A blade server is drawn into its slot by two levers that pivot under its 1 mm galvanised steel floor. This part strengthens the floor at the pivots. Positions are x from the blade's middle and y behind its front face.

- Pivots: M4 screws come up through the floor at (±32, 10) and need fixed threads above it, in press-in nuts with a 5.4 mm shank, 0.9 mm long.
- Load: up to 600 N at each pivot, in any direction along the floor, acting 2.5 mm below this part's underside.
- Neighbours: two board standoffs, 4.2 mm thick, rise through it at (±60, 16).
- Room: y from 3 to 39 mm, and 3 mm between the floor and the circuit board. The board is notched round the nuts.
- Dry indoor air.
- 4,000 a year.

The 600 N acts below the floor, so it tips each pivot as well as pushing it. A 1 mm floor alone would take that tipping in a small patch round the screw. A plate of 2 mm has four times the bending strength of 1 mm, and it still leaves 1 mm of air under the board.

It is galvanised steel like the floor, so the two can be spot welded, and it is laser cut as a flat blank. At each pivot a 5.4 mm hole takes the nut's shank, which reaches 0.9 mm into it; the bearing stress from the push is 600 / (5.4 x 0.9) = 123 MPa, under half of the steel's least tensile strength of 270 MPa.

One plate of 140 x 34.9 mm covers both pivots. It ties them together and leaves area for welds well away from the holes. It starts at y = 3.1 mm, so 4.2 mm of metal remains in front of each nut hole. The nut's middle is then 6.9 mm from the edge, which is about what an M4 press-in nut needs, or the edge bulges and grips the nut less well. An edge at y = 4 mm would fall 0.9 mm short of that. The same 5.4 mm hole clears each standoff by 0.6 mm all round. The corners have a 3 mm radius.

CAD program (CadQuery, mm):

```python
"""Doubler. Spot welded to the tray's floor; it holds the pivot nuts and spreads the levers' load."""

import cadquery as cq

CLINCH_M4 = 5.4
PIVOT_X = 32
PIVOT_Y = 10
PIVOTS = [(-PIVOT_X, PIVOT_Y), (PIVOT_X, PIVOT_Y)]
DOUBLER = (140, 34.9)
DOUBLER_FRONT = 3.1  # 6.9 in front of the pivots, as an M4 press-in nut needs
DOUBLER_T = 2
CAGES_X = (-125.1, 49.3)
LEFT_POSTS = [(-73.5, 45), (73.5, 45)]
RIGHT_POSTS = [(-73.5, 45), (75, 45), (140, 45), (140, 78), (116, 138)]
FOOT_X = 74
FOOT_Y = 130
RIB_FRONT = 348
RIB_REAR = 459
RIB_FOOT = 11
RIB_SCREWS = [(6.5, RIB_FRONT + RIB_FOOT / 2), (6.5, RIB_REAR - RIB_FOOT / 2)]
CARDS = [(-196, 497.5), (3.5, 497.5)]
CARD_SCREWS = [(7, 10.5), (164, 10.5), (64, 74)]
CARD_POSTS = [(x + dx, y + dy) for x, y in CARDS for dx, dy in CARD_SCREWS]
BOARD_SCREWS = [(x, y) for y, xs in ((16, (-120, -60, 60, 201)), (45, (40,)), (353, (-200, -105, 105, 200)), (453, (-200, -105, 105, 200)), (580, (-200, -20, 20, 182))) for x in xs]
CAGE_POSTS = [(cage + x, y) for cage, posts in zip(CAGES_X, (LEFT_POSTS, RIGHT_POSTS)) for x, y in posts]
BRACKET_FEET = [(x + s * FOOT_X, FOOT_Y) for x in CAGES_X for s in (-1, 1)]
STANDOFFS = BOARD_SCREWS + RIB_SCREWS + BRACKET_FEET + CAGE_POSTS + CARD_POSTS

holes = (
    cq.Workplane("XY")
    .pushPoints(PIVOTS + STANDOFFS)
    .circle(CLINCH_M4 / 2)
    .extrude(DOUBLER_T)
)

plate = (
    cq.Workplane("XY", origin=(0, DOUBLER_FRONT, 0))
    .box(*DOUBLER, DOUBLER_T, centered=(True, False, False))
    .edges("|Z")
    .fillet(3)
    .cut(holes)
)

result = plate
```
